- Joins a leg to a skid on a drone's landing gear; the same piece should serve all four corners.
- Skid: a 10 mm tube that slides through and is then locked by an M3 set screw from below.
- Leg: a tube of 15 x 0.8 mm, glued in over 20 mm of its length; its end lies 9 mm from the skid's axis.
- Seen along the skid, the leg leans 12° from upright. In the plane of leg and skid it stands 6.8° off square.
- The ground lies 11 mm under the skid's axis.
- A hard landing presses up to 610 N from skid to leg.
- Grass, water and grit; the joint is in plain view. 800 a year.

Two round sockets that meet at an odd angle are awkward to mill from bar, but easy to cast. I cast the tee solid in A356 by investment casting, then face and bore it, since only the bores must be accurate. It is tumbled bright.

The 12° lean is only a turn about the skid, so it needn't be built in. Only the 6.8° is, and one piece fits all four corners, turned end for end.

The barrel is 16 mm across and 29 mm long, and stays 3 mm above the ground. Its 10.1 mm bore lets the skid slide. The neck is 20 mm across, with a 15.2 mm bore that leaves 0.1 mm all round for glue and a wall of 2.4 mm. A small chamfer leads the leg in.

At the thinnest place about 3 mm of metal stays between the leg's end and the skid's bore. On the tube's end, 36 mm², 610 N is 17 MPa, which is low for A356. A cone blends neck into barrel, and an M3 hole below takes the set screw.

The model, in FreeCAD:

```python
"""Tee."""

import math
import FreeCAD as App
import Part
from FreeCAD import Vector


def sind(angle):
    return math.sin(math.radians(angle))


def cosd(angle):
    return math.cos(math.radians(angle))


LEAD_IN = 0.5
SKID_D = 10
LEG_D = 15
LEG_RAKE = 12
LEG_LEAN = 7
TEE_L, TEE_BARREL, TEE_NECK, TEE_H, TEE_FLOOR = 29, 16, 20, 29, 9
TEE_BORE, SKID_BORE = LEG_D + 0.2, SKID_D + 0.1  # a glued and a sliding fit; the tees are glued with the skid through both
TEE_TILT = math.degrees(math.asin(cosd(LEG_RAKE) * sind(LEG_LEAN)))


def tee_form():
    """The tee before boring: the skid runs along y, the leg stands on z and leans toward -y."""
    neck = Part.makeCone(5, TEE_NECK / 2, 11, Vector(0, 0, -4))
    neck = neck.fuse(Part.makeCylinder(TEE_NECK / 2, TEE_H - 7, Vector(0, 0, 7))).removeSplitter()
    neck = neck.rotated(Vector(0, 0, 0), Vector(1, 0, 0), TEE_TILT)
    barrel = Part.makeCylinder(TEE_BARREL / 2, TEE_L, Vector(0, -TEE_L / 2, 0), Vector(0, 1, 0))
    return barrel.fuse(neck).removeSplitter()


tee = tee_form()
tee = tee.cut(Part.makeCylinder(SKID_BORE / 2, TEE_L, Vector(0, -TEE_L / 2, 0), Vector(0, 1, 0)))

leg_bore = Part.makeCylinder(TEE_BORE / 2, TEE_H, Vector(0, 0, TEE_FLOOR))
tee = tee.cut(leg_bore.rotated(Vector(0, 0, 0), Vector(1, 0, 0), TEE_TILT))

lead_r = TEE_BORE / 2 + LEAD_IN
lead_in = Part.makeCone(0, lead_r, lead_r, Vector(0, 0, TEE_H - lead_r))
tee = tee.cut(lead_in.rotated(Vector(0, 0, 0), Vector(1, 0, 0), TEE_TILT))

tee = tee.cut(Part.makeCylinder(3 / 2, TEE_BARREL, Vector(0, 0, -TEE_BARREL)))

result = tee.removeSplitter()
Part.show(result)
```
